A motor controller of about 0.3 kg sits astride a drone's round arm. Your part supports the end nearer the motor; another support holds the far end.

Take heights from the arm's axis.
- The arm is anodised aluminium, 45 mm outside, and may not be drilled here.
- The controller's housing straddles it like a lid. Its side walls are 58 mm apart inside at height 13, where they end, and lean inward by 1.2° each going up.
- One M4 screw comes through each wall at height 25, square to the arm, and reaches 6 mm in.
- The controller's floor is at height 30.
- Along the arm, screw heads under that floor begin 9.7 mm from the part's middle on one side.

It sees rotor vibration, spray and washing. 16,000 a year.

I can't drill the arm, so the part is bonded to it. The bore is 45.1 mm at the middle of its width, which leaves a glue line of 0.05 mm there. It opens by 2° toward both faces as draft, so the line grows to 0.19 mm at the faces, and the adhesive must fill that.

The shape is an arch over the top of the tube with a solid shoulder on each side. It ends at height 13, level with the housing's walls, so nothing hangs out below them. The top is at 29.5 mm, 0.5 mm under the controller's floor.

The shoulders follow the lean of the walls with a gap of 0.1 mm a side, because the casting and the housing scatter by about that much between them. A gap of 0.02 mm would be too tight: on a lean of 1.2° an excess of 0.08 mm holds the housing almost 4 mm high, where its screws miss the threads. With 0.1 mm the screws pull each wall in by 0.1 mm, and by 0.2 mm at most. The far support needs the same gap, and the housing must keep its 58 mm over any paint inside; I ask both of their designers. Each shoulder is 8.5 mm tall round its M4 thread, and the thread is 7.6 mm deep.

Along the arm the part is only 8 mm wide, well clear of the screw heads. Curved bore and leaning ends come straight out of a die, so A380 die casting suits it; only the two threads are cut. It is painted, with the bore and the two ends masked: a film of some 0.06 mm would more than fill the glue line at its middle, leave the bond hanging on the paint, and take up most of the gap at the walls. A conversion coat of about 0.001 mm or less goes on all over before the masks, so that the unpainted ends don't stand bare in the spray.

The part in CadQuery (millimetres):

```python
"""Controller saddle. The arm's axis is the z axis; heights run along y."""

import math
import cadquery as cq

SIDES = (1, -1)
TUBE_D = 45
ESC_HALF_W = 31
ESC_SKIRT = 13
ESC_SCREW_Z = 25
SADDLE_W = 8
SADDLE_TOP = 29.5
SADDLE_HALF = 29
SADDLE_THREAD = 8
ESC_WALL = 2
SADDLE_GAP = 0.1  # to each wall; casting and housing scatter by as much


def slope(degrees):
    return math.tan(math.radians(degrees))


def skirt_y(z):
    """Half the housing's outside width at a height."""
    return ESC_HALF_W - (z - ESC_SKIRT) * slope(1.2)


def saddle_casting():
    low = ESC_SCREW_Z - 4
    end = SADDLE_W / 2
    half = [(skirt_y(z) - ESC_WALL - SADDLE_GAP, z) for z in (low, SADDLE_TOP)]
    points = half + [(-y, z) for y, z in half[::-1]]
    outline = cq.Sketch().polygon(points + points[:1]).vertices().fillet(1)

    ring = cq.Workplane("XY").circle((TUBE_D + 8) / 2).extrude(end, taper=2)
    head = cq.Workplane("XY").placeSketch(outline).extrude(end, taper=2)
    # masked from paint, like the two ends
    bore = cq.Workplane("XY").circle((TUBE_D + 0.1) / 2).extrude(end, taper=-2)
    opening = (
        cq.Workplane("YZ")
        .polyline([(-40, 0), (ESC_SKIRT, 0), (ESC_SKIRT + end * slope(2), end), (-40, end)])
        .close()
        .extrude(40, both=True)
    )
    return ring.union(head).cut(bore).cut(opening).mirror("XY", union=True)


result = saddle_casting()
for side in SIDES:
    thread = (
        cq.Workplane("YZ", origin=(side * SADDLE_HALF, ESC_SCREW_Z, 0))
        .circle(4 / 2)
        .extrude(-side * SADDLE_THREAD)
    )
    result = result.cut(thread)
```
